- Two of these stand on a cabinet's floor, one along each side, and carry the cross rails under a heavy resistor.
- Datum: the cabinet's middle and front face, and the floor's upper side. The body is 750 mm deep; the side walls' inner faces are 398 mm from the middle.
- Two cross rails lie on top, fixed by M8 bolts 361 mm from the middle, 213 and 413 mm from the front. Their ends there are 3 mm thick and 24 mm wide, and should be adjustable fore and aft.
- Four fixed uprights also stand on the side rails, 4 mm behind the front cross rail's ends and 7 mm behind the rear one's.
- The bolts reach 10 mm below the side rail's upper sheet, and their nuts are held by a spanner from the cabinet's inside.
- Load: 120 kg in all, with its centre 28 mm behind the cross rails' middle, so 380 N at each rear bolt.
- A 10 mm control cable is tied to the left rail, 72 mm from the front.
- Damp outdoor air. 400 a year.

A cross rail bolted straight to the floor would need holes through it and nuts underneath. This rail lifts the joint instead. It is an angle of 3 mm 304, laser cut and folded, 730 mm long, and is welded to the floor.

The flange is 36 mm wide and lies 20 mm above the floor. That leaves 17 mm beneath it, enough for the 10 mm of bolt and nut. The leg stands on the outer side, so the inner side is open to the spanner.

The flange therefore carries the load 20 mm from the leg. Spread over 24 + 2 x 20 = 64 mm of length, it sees 380 x 20 / (64 x 3² / 6) = 79 MPa, well within 304.

Slots of 40 x 9 mm let each cross rail move about 15 mm forwards. Backwards, the uprights stop the front one after 4 mm and the rear one after 7 mm. The slots lie 38 and 162 mm both sides of mid-length, so the same piece turned round serves the other side. Of the four longer slots near the ends, one takes the cable's tie.

The part in build123d (millimetres):

```python
"""Side rail.

x runs along the rail from its mid-length, 375 mm behind the cabinet's front face; y = 0 is the slots' line,
with the leg toward +y, the outer side; z = 0 is the flange's top, 20 mm above the floor.
"""

import math
from build123d import *

DEPTH = 750
PLATE_T = 3
CLEAR = {4: 4.5, 6: 6.6, 8: 9, 10: 11, 12: 14, 16: 17.5}  # clearance holes
STACK_Y = 313
POST_Y = 100
RAIL_W, SIDE_RAIL_H, RAIL_EDGE = 36, 20, 13  # RAIL_EDGE: from the free edge to the slots
SIDE_RAIL_L = 730
RAIL_SLOT = 65
RAIL_PITCH = 76
SEAT_SLOT = 40
Z = Vector(0, 0, 1)


def folded(points, t, mid_radius=None):
    """The section of a sheet t thick along a mid-line; bends have an inside radius of t."""
    corners, radius = [Vector(p) for p in points], mid_radius or 1.5 * t
    ways = [(b - a).normalized() for a, b in zip(corners, corners[1:])]
    with BuildSketch() as section:
        with BuildLine():
            for off in (t / 2, -t / 2):
                last = corners[0] + Z.cross(ways[0]) * off
                for corner, a, b in zip(corners[1:], ways, ways[1:]):
                    setback = radius * math.tan(math.radians(a.get_angle(b)) / 2)
                    start, end = corner - a * setback + Z.cross(a) * off, corner + b * setback + Z.cross(b) * off
                    Line(last, start)
                    TangentArc(start, end, tangent=a)
                    last = end
                Line(last, corners[-1] + Z.cross(ways[-1]) * off)
            for k in (0, -1):
                Line(corners[k] + Z.cross(ways[k]) * t / 2, corners[k] - Z.cross(ways[k]) * t / 2)
        make_face()
    face = section.face()
    return face if face.normal_at().Z > 0 else -face


def rail_section(height):
    """A slotted flange on top, z = 0, and a leg down to the floor."""
    leg = RAIL_W - RAIL_EDGE - PLATE_T / 2
    return Plane.YZ * folded([(-RAIL_EDGE, -PLATE_T / 2), (leg, -PLATE_T / 2), (leg, -height)], PLATE_T)


seats = [s * (STACK_Y + k * POST_Y - DEPTH / 2) for s in (-1, 1) for k in (-1, 1)]  # under the cross rails, either way round
with BuildPart() as rail:
    extrude(rail_section(SIDE_RAIL_H), amount=SIDE_RAIL_L / 2, both=True)
    with BuildSketch():
        with Locations(*[(x, 0) for x in seats]):
            SlotOverall(SEAT_SLOT, CLEAR[8])
        with Locations(*[(s * (max(seats) + k * RAIL_PITCH), 0) for s in (-1, 1) for k in (1, 2)]):
            SlotOverall(RAIL_SLOT, CLEAR[8])
    extrude(amount=-PLATE_T, mode=Mode.SUBTRACT)

result = rail.part
```
